Design the shell that closes the palm of a prosthetic hand on the little finger's side; the thumb needs the other side. Datum: middle of the base plate's underside; x to the little finger, y to the back, z to the fingertips.

- It covers from x −2.2 outwards. A back cover, fitted afterwards, meets it at y 3.
- Base plate: rim at z 2, with an oval outline that reaches x 23 and y −25. A step 1.8 mm inside it locates the shell.
- Finger blocks, 15 mm wide, start at z 65 (x −9.25), 60 (x 9.25) and 55 (x 27.75). The 3.5 mm gaps between them should not gape.
- One M2.5 thread is available in the frame, at x 0.5, z 30, from y −18.3. From z 33 the frame's front slopes back to y −5.5 at z 53, and stays there to z 59.5. From z 27 down it slopes out to y −22 at z 12, and stays there to the base plate.
- A slide switch, 8.6 × 4.4 × 4.5 mm with 2 mm travel, must be reachable near the wrist but not be knocked.
- Gripped objects press on the palm with about 120 N.
- Room: y −28, x 42.
- 300 a year.

With one thread near the inner edge, the outer edge needs another hold. Two tabs there reach under the back cover, which traps them when it is fitted. One screw then secures the shell.

It is moulded in PA6-GF30 with a 1.6 mm wall: stiff, smooth and able to follow the palm's curve. The screw's head sits in a recess and clamps a full wall thickness onto the frame. That recess is 5.6 mm wide and open to the shell's inner edge at its full width. A round one would break through that edge by 0.1 mm and leave a thin sliver on each side of a 1.5 mm slot. Inside the shell, the recess's wall toward the wrist is 1.2 mm thick; with a boss 1 mm shorter it would be only 0.2 mm. Such slivers and so thin a wall would fill badly or chip. The boss's last millimetre toward the wrist ends at y −18.9, to clear the frame by 0.3 mm.

The upper edge steps along the finger blocks with 0.3 mm of clearance. Two tongues, 2.9 mm wide, run on into the gaps between the blocks. Each has a rib behind it, since so narrow a strip would bend under a gripped object. Whether the shell takes 120 N on a small spot is to be tested.

The switch is glued into a window with its flat face 1.2 mm below the curved skin at one end and 1.7 mm in the middle, in a recess 7.6 mm wide, which admits the edge of a fingertip. Each half of the mould forms one end of that window, so it needs no sliding core.

The part in CadQuery (millimetres):

```python
"""Palm cover."""

from math import cos, pi, radians, sin, tan
import cadquery as cq


def polar(r, angle, z=0):
    return (r * cos(radians(angle)), r * sin(radians(angle)), z)


FINGERS = ("index", "middle", "ring", "little")
FINGER_PITCH = 18.5
KNUCKLE_Z = {"index": 88, "middle": 90.5, "ring": 85.5, "little": 80.5}
BLOCK_W = 15
BLOCK_BASE = -25.5
DRAFT, SHUT_OFF = tan(radians(1)), tan(radians(3.5))
RIM_Z, LEDGE_Z, CUFF_Z, SEAM_Y, PALM_EDGE, SKIN = 2, 6, 9.3, 3, -2.4, 1.6
SKIN_ROWS = [(CUFF_Z, 23, -25, 20, 2.1, 2.5), (20, 24.6, -23.7, 21.3, 2.2, 2.8), (30, 27.2, -21.6, 22.7, 2.3, 3),
             (44, 32, -16.6, 24.2, 2.7, 3.3), (57, 36, -10.6, 24.6, 3.6, 3.6), (68, 37.7, -8.8, 23.8, 4, 3.7), (78, 37.6, -8, 21.4, 4, 3.6), (88, 36, -8, 16.5, 4, 3.4), (98, 33, -8, 10, 4, 3.3)]
PALM_TABS = [((22.4, 19), (24.1, 26)), ((26.8, 35), (29.2, 42))]  # they reach under the back cover, which holds the palm cover's free side
PALM_SCREW = (0.5, 30, -19.9)
TONGUE_END = {0: KNUCKLE_Z["middle"] + BLOCK_BASE + 3.2, FINGER_PITCH: KNUCKLE_Z["ring"] + BLOCK_BASE + 3.7}  # x, z: two tongues lie between the knuckle blocks
HAND_SWITCH = cq.Plane(origin=polar(24.2, -54, 13.5), xDir=polar(1, 36), normal=(0, 0, -1))
SWITCH_BODY = (8.6, 4.4, 4.5)
SWITCH_FLOOR = -1.2
SWITCH_BOSS = -3.4
FRAME_FRONT = -5.5
BROW_Z = 53


def oval_points(half, under, top, mid, n_under, n_top, count=24):
    """Points round a full oval; n = 2 is an ellipse."""
    points = []
    for k in range(count):
        c, s = cos(2 * pi * k / count), sin(2 * pi * k / count)
        n, high = (n_top, top - mid) if s > 0 else (n_under, mid - under)
        r = (abs(c) ** n + abs(s) ** n) ** (-1 / n)
        points.append((half * r * c, mid + high * r * s))
    return points


def oval(points, z):
    """A smooth wire through such points, with even parameters, so that the sections of a loft match point for point."""
    spline = cq.Edge.makeSpline([cq.Vector(x, y, z) for x, y in points], periodic=True, parameters=list(range(len(points) + 1)))
    return cq.Wire.assembleEdges([spline])


def along_x(corners, x0, x1):
    """Extrudes an outline in (y, z)."""
    return cq.Workplane("YZ", origin=(x0, 0, 0)).polyline(corners).close().extrude(x1 - x0)


def skin_points(row, wall=0):
    _, half, palm, back, n_palm, n_back = row
    return oval_points(half - wall, palm + wall, back - wall, 0, n_palm, n_back)


def palm_skin(wall=0):
    from_thumb = lambda p: p[13:] + p[:13]
    rows = [(row[0], from_thumb(skin_points(row, wall))) for row in SKIN_ROWS]
    sections = [oval(points, z) for z, points in rows]
    cuff = cq.Solid.makeLoft([oval(rows[0][1], RIM_Z), sections[0]], True)  # a straight cuff, with a crease where the flare begins
    return cq.Workplane(obj=cuff).union(cq.Solid.makeLoft(sections))


def cuff_edge(reach):
    """Draft on the edge that stands on the platform's rim."""
    return along_x([(SEAM_Y, RIM_Z), (SEAM_Y + reach, RIM_Z + 0.6 * DRAFT * abs(reach)), (SEAM_Y + reach, 0), (SEAM_Y, 0)], -45, 45)


def across_switch(corners, half):
    """Extrudes a section across the hand's switch, in (along it, outward)."""
    return cq.Workplane(HAND_SWITCH).polyline(corners).close().extrude(half, both=True)


def palm_room():
    gap, z = (FINGER_PITCH - BLOCK_W) / 2 - 0.3, PALM_SCREW[1]
    long, wide = (side / 2 + 0.05 for side in SWITCH_BODY[:2])
    corner = (
        cq.Workplane(origin=(PALM_EDGE, SKIN_ROWS[0][2] + SKIN, RIM_Z))
        .polyline([(0, -0.7), (1.5, 0.5), (0, 0.5)]).close()
        .extrude(LEDGE_Z + 0.3 - RIM_Z)
    )
    room = (
        palm_skin(SKIN)
        .union(corner)  # clears the platform's round corner
        .cut(along_x([(-30, z - 4), (-18.9, z - 4), (-18.9, z - 3), (-18.3, z - 3), (-18.3, z + 3), (-30, z + 3)], PALM_EDGE, 4.5))  # boss round the screw's recess; its step clears the frame
        .cut(across_switch([(-11.5, 3), (-6.5, SWITCH_BOSS), (7.6, SWITCH_BOSS), (7.6, 3)], 5))
        .union(across_switch([(-long, SWITCH_FLOOR), (-long, SWITCH_BOSS), (long, SWITCH_BOSS)], wide))  # each half of the mould makes one end of the window
    )
    for tongue in (0, FINGER_PITCH):  # a rib behind each tongue
        width = (
            cq.Workplane(origin=(tongue, 0, 0))
            .polyline([(1.1, -21), (0.9, -5), (-0.9, -5), (-1.1, -21)]).close()
            .extrude(80)
        )
        rib = along_x([(-20.5, 30), (FRAME_FRONT - 0.3, BROW_Z), (FRAME_FRONT - 0.3, TONGUE_END[tongue] - 0.5), (-20.5, TONGUE_END[tongue] - 0.3)], tongue - gap, tongue + gap)
        room = room.cut(rib.intersect(width))
    return room.cut(palm_tabs())


def palm_tabs():
    tabs = cq.Workplane()
    for (x0, z0), (x1, z1) in PALM_TABS:
        for out, top in ((0, SEAM_Y + 2.5), (1, SEAM_Y - 0.1)):
            sections = []
            for y in (-12, top):
                g = 1.5 * DRAFT * (SEAM_Y + 2.5 - y)
                corners = [(x0 - 1.1 - g, z0 - g / 2), (x0 + out, z0 - g / 2), (x1 + out, z1 + g / 2), (x1 - 1.1 - g, z1 + g / 2)]
                sections.append(cq.Wire.makePolygon([cq.Vector(u, y, v) for u, v in corners], close=True))
            tabs = tabs.union(cq.Solid.makeLoft(sections))
    return tabs


def past_palm_edge():
    """What lies beyond the palm cover's edge under the little finger, which leans for the mould."""
    z = KNUCKLE_Z["little"] + BLOCK_BASE - 0.3
    return along_x([(SEAM_Y, z), (SEAM_Y, 110), (SEAM_Y - 30, 110), (SEAM_Y - 30, z - 30 * SHUT_OFF)], 1.5 * FINGER_PITCH - BLOCK_W / 2 - 0.3, 45)


def palm_form():
    """The palm cover before it is hollowed."""
    base = {f: KNUCKLE_Z[f] + BLOCK_BASE - 0.3 for f in FINGERS}
    gap = (FINGER_PITCH - BLOCK_W) / 2 - 0.3
    x, z, seat = PALM_SCREW
    long, wide = (side / 2 + 0.05 for side in SWITCH_BODY[:2])
    edge = [(PALM_EDGE + 0.2, 0), (PALM_EDGE + 0.2, 37), (-gap, 44), (-gap, TONGUE_END[0]), (gap, TONGUE_END[0]), (gap, base["ring"]), (FINGER_PITCH - gap, base["ring"]),
            *[(FINGER_PITCH + s * gap, TONGUE_END[FINGER_PITCH]) for s in (-1, 1)], (FINGER_PITCH + gap, base["little"]), (45, base["little"]), (45, 0)]
    edge_wire = cq.Wire.makePolygon([cq.Vector(u, SEAM_Y - 0.1, v) for u, v in edge], close=True)
    within_edge = cq.Solid.extrudeLinear(edge_wire, [], cq.Vector(0, -35, -35 * DRAFT))
    recess = (
        cq.Workplane(origin=(PALM_EDGE - 1, -30, z - 2.8))
        .box(x + 2.8 - (PALM_EDGE - 1), seat + 30, 5.6, centered=False)
        .edges("|Y and >X").fillet(2.7)
    )
    screw_hole = cq.Workplane("XZ", origin=(x, seat, z)).circle(2.8 / 2).extrude(18.3 + seat)
    return (
        palm_skin()
        .intersect(cq.Workplane(obj=within_edge))
        .cut(past_palm_edge())
        .cut(cuff_edge(-30))
        .cut(across_switch([(-9.8, 3), (-6.5, SWITCH_FLOOR), (6.5, SWITCH_FLOOR), (6.5, 3)], 3.8))
        .cut(across_switch([(-long, SWITCH_FLOOR), (long, SWITCH_BOSS), (long, SWITCH_FLOOR)], wide))
        .cut(recess)  # recess for the screw's head, open to the edge, which leaves no slivers
        .cut(screw_hole)
    )


tab_ends = palm_tabs().intersect(
    cq.Workplane(origin=(0, SEAM_Y - 0.1, 0)).box(45, 10 - (SEAM_Y - 0.1), 60, centered=False)
)
result = palm_form().cut(palm_room()).union(tab_ends)
```
